Fingers and swarf must be kept out of the pulley room at each end of a linear slide, which takes 4,000 covers a year for indoor use. The cover seats on a housing's end face, 45 mm wide and from 0.5 to 52.5 mm above the bed, with M4 threads 18.25 mm either side of the middle at heights 4.5 and 48.5 mm; the housing's top is also open, 26.4 mm wide and 36.2 mm long from that face. Inside, the pulley's 26 mm flanges turn about an axis 22.5 mm behind the face and 29 mm up, and above, the user's load may overhang at 57.5 mm; the cover carries no working load and comes off whenever the belt is changed.

One moulding in PA6-GF30 closes both openings: a lid for the end and a tongue, 35.9 mm long, for the top. It parts on the seat face, so lid and tongue draw in opposite directions, with 1° and 0.55° of draft.

The tongue is held only at its root. Seven ribs run along it, 1.9 mm wide at the root and at 4 mm pitch, and stiffen a plate about 2 mm thick. They reach 55.5 mm above the bed, 2 mm below an overhanging load. At the root the tongue is 25.9 mm wide, 0.25 mm clear a side, and the draft widens that gap towards the tip, so it slides in easily.

The lid's crown is hollowed to walls of about 2 mm, to avoid a thick section that would sink. At the corners it steps back to a 2.8 mm flange for the screw heads. An M4 × 8 then has 5.2 mm left for the housing's thread.

The model, in FreeCAD:

```python
"""End cover. A crowned lid whose ribbed tongue closes the housing's top; it parts on its seat, x = 0."""

import math
import FreeCAD as App
import Part
from FreeCAD import Vector

CLEARANCE = {3: 3.4, 4: 4.5}
RAIL_W = 45
HOUSING_L, HOUSING_H, HOUSING_EDGE = 51, 52.5, 0.6
FOOT_GAP = 0.5  # under housings and covers, so that only the rail seats on the user's bed
HATCH_X = 14.8
CORNER_Y, CORNER_Z = 18.25, (4.5, 48.5)
COVER_FLANGE, COVER_NOTCH, COVER_NOTCH_R = 2.8, 10, 4
CROWN_H, CROWN_R = 7.4, 115
COVER_WALL = 2
COVER_DRAFT, TONGUE_DRAFT = 1, 0.55
RIBS, RIB_PITCH, RIB_W = 7, 4, 1.9
PANEL_W = (RIBS - 1) * RIB_PITCH + RIB_W
PANEL_X, PANEL_Z, PANEL_KNEE, RIB_ROOT_X, RIB_END_Z = 8.7, 23.5, 51, 6.8, 26
RIB_H, RIB_TIP_H, RIB_BEVEL = 3, 2, 1.2
TONGUE_GAP = 0.3
TONGUE_L = HOUSING_L - HATCH_X - TONGUE_GAP
SIDES = (-1, 1)
CORNERS = [(s * CORNER_Y, z) for z in CORNER_Z for s in SIDES]


def lean(length, degrees):
    return length * math.tan(math.radians(degrees))


def both_sides(half):
    """An outline that is symmetric about its upright axis, from its right half."""
    return half + [(-u, v) for u, v in reversed(half)]


def prism(points, direction):
    return Part.Face(Part.makePolygon(points + points[:1])).extrude(direction)


def outline(points, x, inset, radius):
    """The edges of a (y, z) outline at x, inset all round, its inner corners rounded."""
    axis = Vector(1, 0, 0)
    points = [Vector(0, y, z) for y, z in points]
    corners = []
    for i, point in enumerate(points):
        before = (point - points[i - 1]).normalize()
        after = (points[(i + 1) % len(points)] - point).normalize()
        n1, n2 = axis.cross(before), axis.cross(after)
        corner = point + (n1 + n2) * (inset / (1 + n1.dot(n2))) + axis * x
        if radius and before.cross(after).x < 0:
            r = radius + inset
            middle = corner + (after - before) * (r * (1 - math.sqrt(0.5)))
            corners.append([corner - before * r, middle, corner + after * r])
        else:
            corners.append([corner])
    edges = []
    for here, there in zip(corners, corners[1:] + corners[:1]):
        if len(here) == 3:
            edges.append(Part.Arc(*here).toShape())
        edges.append(Part.LineSegment(here[-1], there[0]).toShape())
    return edges


def drafted(points, height, radius=0):
    """A (y, z) outline raised from the seat with the cover's draft."""
    base = outline(points, 0, 0, radius)
    top = outline(points, height, lean(height, COVER_DRAFT), radius)
    faces = [Part.Face(Part.Wire(base)), Part.Face(Part.Wire(top))]
    for a, b in zip(base, top):
        if isinstance(a.Curve, Part.Circle):
            faces.append(Part.makeRuledSurface(a, b))
        else:
            p, q = [v.Point for v in a.Vertexes]
            r, s = [v.Point for v in b.Vertexes]
            faces.append(Part.Face(Part.makePolygon([p, q, s, r, p])))
    return Part.makeSolid(Part.makeShell(faces))


def crown(wall, top, height):
    """The cover's arched body between the four screw notches, less wall all round."""
    side, panel = RAIL_W / 2 - wall, PANEL_W / 2 - wall
    low, high = FOOT_GAP + COVER_NOTCH + wall, HOUSING_H - COVER_NOTCH - wall
    cross = both_sides([(panel, FOOT_GAP + wall), (panel, low), (side, low), (side, high), (panel, high), (panel, top)])
    # the axis runs along -y, which keeps the cylinder's seam off the crown
    arch = Part.makeCylinder(CROWN_R - wall, 2 * RAIL_W, Vector(CROWN_H - CROWN_R, RAIL_W, HOUSING_H / 2), Vector(0, -1, 0))
    body = drafted(cross, height, COVER_NOTCH_R + wall).common(arch)
    if wall:
        body = body.makeFillet(wall / 4, [e for e in body.Edges if e.BoundBox.XMin > wall / 2])
    return body


side, panel = RAIL_W / 2, PANEL_W / 2
tip, nose = lean(TONGUE_L, TONGUE_DRAFT), lean(PANEL_X, COVER_DRAFT)
under = HOUSING_H - COVER_WALL - tip
across, up = Vector(0, 2 * side, 0), Vector(0, 0, 2 * HOUSING_H)

profile = [(0, PANEL_Z), (PANEL_X, PANEL_Z + nose), (PANEL_X, PANEL_KNEE), (0, HOUSING_H + RIB_H),
           (RIB_BEVEL - TONGUE_L, HOUSING_H + RIB_TIP_H), (-TONGUE_L, HOUSING_H + RIB_TIP_H - RIB_BEVEL),
           (-TONGUE_L, under + tip), (0, under)]
plan = both_sides([(panel - tip, -TONGUE_L), (panel, 0), (panel - nose, PANEL_X)])
ribbed = prism([Vector(x, -side, z) for x, z in profile], across).common(prism([Vector(x, y, 0) for y, x in plan], up))

gap = (RIB_PITCH - RIB_W) / 2
profile = [(RIB_ROOT_X, RIB_END_Z), (PANEL_X, RIB_END_Z - nose), (PANEL_X, 2 * HOUSING_H), (-TONGUE_L, 2 * HOUSING_H),
           (-TONGUE_L, HOUSING_H - tip), (0, HOUSING_H), (RIB_ROOT_X - 1, PANEL_KNEE - RIB_TIP_H)]
plan = both_sides([(gap + tip, -TONGUE_L), (gap, 0), (gap + nose, PANEL_X)])
groove_profile = prism([Vector(x, -side, z) for x, z in profile], across)
grooves = []
for i in range(RIBS - 1):
    middle = (i - (RIBS - 2) / 2) * RIB_PITCH
    grooves.append(groove_profile.common(prism([Vector(x, middle + y, 0) for y, x in plan], up)))

outside, hollow = crown(0, HOUSING_H, PANEL_X), crown(COVER_WALL, under - COVER_WALL, RIB_ROOT_X - COVER_WALL)

flange = drafted(both_sides([(side - HOUSING_EDGE, FOOT_GAP), (side, FOOT_GAP + HOUSING_EDGE),
                             (side, HOUSING_H - HOUSING_EDGE), (side - HOUSING_EDGE, HOUSING_H)]), COVER_FLANGE)
cover = flange.fuse(outside).removeSplitter()
cover = cover.fuse(ribbed).removeSplitter()
cover = cover.cut(hollow)
for groove in grooves:
    cover = cover.cut(groove)
for y, z in CORNERS:
    cover = cover.cut(Part.makeCylinder(CLEARANCE[4] / 2, 3 * COVER_FLANGE, Vector(-COVER_FLANGE, y, z), Vector(1, 0, 0)))

result = cover
Part.show(result)
```
